- Carries a robot's arm, and is turned through a gear that must slip when the arm is forced.
- Datum: outer face of the outer bearing, plus is outward.
- Angle sensor: -35 to -28, 10 bore with a 0.5 flat.
- Bearings, 12 bore: -25 to -19 and -6 to 0. A 12 mm circlip goes inside the inner one.
- Gear: 12.2 bore, its web from 8.5 to 11.5. It is to be clamped from outside by a washer, a 17 long spring and two 6 high M12 × 1 nuts, with 340 N.
- Arm hub: 45 to 58.5, 10 bore with a flat; a 2.5 dog-point screw enters at 54, opposite the flat.
- A four-wire lamp lead with its 1 mm pitch plug passes from end to end.
- Loads: 1.5 N·m of twist; 13.5 N·m of bending from the arm.
- 4,000 a year, two in each robot.

Bending settles the material. The 10 mm end under the hub, hollow and flatted, sees 13,500 / 76 = about 180 MPa, roughly half the yield of cold-drawn free-cutting steel. It turns quickly and is blackened.

The diameters step up from both ends to one collar, so every part slides on from its own side. The collar is 24 mm across and 3 thick, and its outer face, at 8.5, is what the gear rubs on. A 15 mm shoulder behind it stops the outer bearing. A groove inside the inner bearing takes the circlip.

Beyond the gear the 12 mm part is threaded from 27 to 45, so the nuts can set the spring. The hub seats on the step at 45, and the thread's chamfer decides how much of that step is left. The hub's bore opens to 10.6 at its mouth; a 0.7 chamfer would leave the step the same 10.6 across, and the hub would meet only an edge. The chamfer is therefore 0.5, which makes the step 11 across and the seat 0.2 wide. The thread's last groove runs out through that seat and narrows it over about a third of the turn, to under 0.1 at the groove's root; the other two thirds still hold the hub square.

A 6.5 mm bore lets the lead through with its plug. Flats at both ends drive sensor and hub. A 2.6 mm hole opposite the outer flat takes the dog point, so the hub cannot creep off.

The model, in CadQuery:

```python
"""Shoulder shaft, along z, plus outward. The brief's datum, the outer face of the outer bearing, lies at z = 113 (CROWN_Y)."""

import cadquery as cq

EDGE_BREAK = 0.5
SLIP = 0.03  # play of a shaft, pilot or dowel that is pushed home by hand
SHAFT_END = 171.5
PINION_W, PINION_AT, GEAR_W, GEAR_WEB = 8, 6, 7, 3
GEAR_AT = PINION_AT + (PINION_W - GEAR_W) / 2  # the gear's inner end, from the brief's datum
FLAT = 0.5
SENSOR_BORE = 10
SENSOR_T = 7
CROWN_Y = 113
SHOULDER_BEARING = (12, 24, 6, 15.8)  # 6901
SHOULDER_HOUSING, LEDGE = (40, 28), 3
SHAFT_AT, SHAFT_BORE, CLUTCH_D = 78, 6.5, 24
CLUTCH_AT = CROWN_Y + GEAR_AT + (GEAR_W - GEAR_WEB) / 2
SHAFT_THREAD = (140, 158)
HUB_L = 9
DOG_HOLE = 2.6


def stepped(start, *steps, edge=EDGE_BREAK):
    """The (radius, z) outline of a shaft from (diameter, end) steps. Its two ends are chamfered, and so is a step down that has a third value, the chamfer."""
    points, z = [], start
    for diameter, end, *broken in steps:
        points += [(diameter / 2, z), *([(diameter / 2, end - broken[0]), (diameter / 2 - broken[0], end)] if broken else [(diameter / 2, end)])]
        z = end
    (r0, z0), (r1, z1) = points[0], points[-1]
    return [(r0 - edge, z0), (r0, z0 + edge), *points[1:-1], (r1, z1 - edge), (r1 - edge, z1)]


SHOULDER_SEAT_AT = CROWN_Y - SHOULDER_HOUSING[1] + LEDGE
SHOULDER_CLIP = (11.5, 1, 3.3)
SHAFT_OUTLINE = stepped(
    SHAFT_AT,
    (SENSOR_BORE - SLIP, SHAFT_AT + SENSOR_T),
    (SHOULDER_BEARING[0], SHOULDER_SEAT_AT - SHOULDER_CLIP[1] - 0.1),
    (SHOULDER_CLIP[0], SHOULDER_SEAT_AT),  # clip groove
    (SHOULDER_BEARING[0], CROWN_Y),
    (15, CLUTCH_AT - 3),
    (CLUTCH_D, CLUTCH_AT),
    (12, SHAFT_THREAD[1], EDGE_BREAK),
    (SENSOR_BORE - SLIP, SHAFT_END),
    edge=0.3,  # a larger chamfer on the thread would take the hub's seat
)
SHAFT_FLATS = [(SHAFT_AT, SHAFT_AT + SENSOR_T - 0.5), (SHAFT_THREAD[1], SHAFT_END)]


def cable_bore(diameter, start, end):
    """The outline of a bore from its end back to its start, with both mouths chamfered."""
    r = diameter / 2
    return [(r + EDGE_BREAK, end), (r, end - EDGE_BREAK), (r, start + EDGE_BREAK), (r + EDGE_BREAK, start)]


shaft = (
    cq.Workplane("XZ")
    .polyline([*SHAFT_OUTLINE, *cable_bore(SHAFT_BORE, SHAFT_AT, SHAFT_END)])
    .close()
    .revolve(360, (0, 0, 0), (0, 1, 0))
)

# Flats on the +y side
for start, end in SHAFT_FLATS:
    shaft = shaft.cut(
        cq.Workplane("XY", origin=(0, SENSOR_BORE / 2 - FLAT, start))
        .box(30, 5, end - start, centered=(True, False, False))
    )

# Dog hole, through the -y wall only
shaft = shaft.cut(
    cq.Workplane("XZ", origin=(0, 0, SHAFT_END - HUB_L / 2))
    .circle(DOG_HOLE / 2)
    .extrude(SENSOR_BORE)
)

result = shaft
```
